Under the slide of a beam press hangs a fork with a roller, which pushes a steel web down. This part is the fork's top, by which it is fixed to the slide.

- Datum: the roller's middle, seen from above.
- Above is the slide's flat shelf, 90 mm thick in all, with four clearance holes for M16 at 130 mm across and 65 mm along the line from the datum. Bolts come down from above.
- Below are two steel cheeks, 30 mm thick and 140 mm wide along the line, with a 160 mm gap between them. They are welded on.
- A 10 mm sheet apron, 300 mm wide, is welded on at the front.
- The web pushes up with 47 kN. If the roller jams, the beam drags it along with 7 kN, 267 mm below the shelf.
- The fork must come off for a change of roller. 40 a year.

The main load needs little from this part. The cheeks push it flat against the shelf, so 47 kN goes through in compression. The bolts matter when the roller jams: 7 kN at 267 mm is 1.9 kN m. The plate then tips about one edge, with the far pair of bolts 165 mm away, and each of them sees under 6 kN.

A 300 × 200 × 25 mm piece of S235 serves. Its length leaves 20 mm beyond the bolt centres and matches the apron. Across the line, the holes clear the cheeks' outer faces by 12 mm, which leaves room for the welds.

I tap the four holes M16, because a nut's corners would come within about 6 mm of the cheeks, where the welds are. A 110 mm bolt passes the 90 mm shelf and has 20 mm in the thread, still 5 mm short of the underside. Laser-cut, then tapped.

CAD program (FreeCAD, mm):

```python
"""Fork plate."""

import FreeCAD as App
import Part
from FreeCAD import Vector


def grid(xs, ys):
    return [(x, y) for x in xs for y in ys]


def corners(x, y):
    return grid((-x, x), (-y, y))


FORK_PLATE = (300, 200, 25)
FORK_BOLTS = corners(130, 65)


def plate(size, *holes):
    """A plate on z = 0; each set of holes is (places, diameter)."""
    length, width, thickness = size
    part = Part.makeBox(length, width, thickness, Vector(-length / 2, -width / 2, 0))
    for points, d in holes:
        for x, y in points:
            part = part.cut(Part.makeCylinder(d / 2, thickness, Vector(x, y, 0)))
    return part


result = plate(FORK_PLATE, (FORK_BOLTS, 16))
Part.show(result)
```
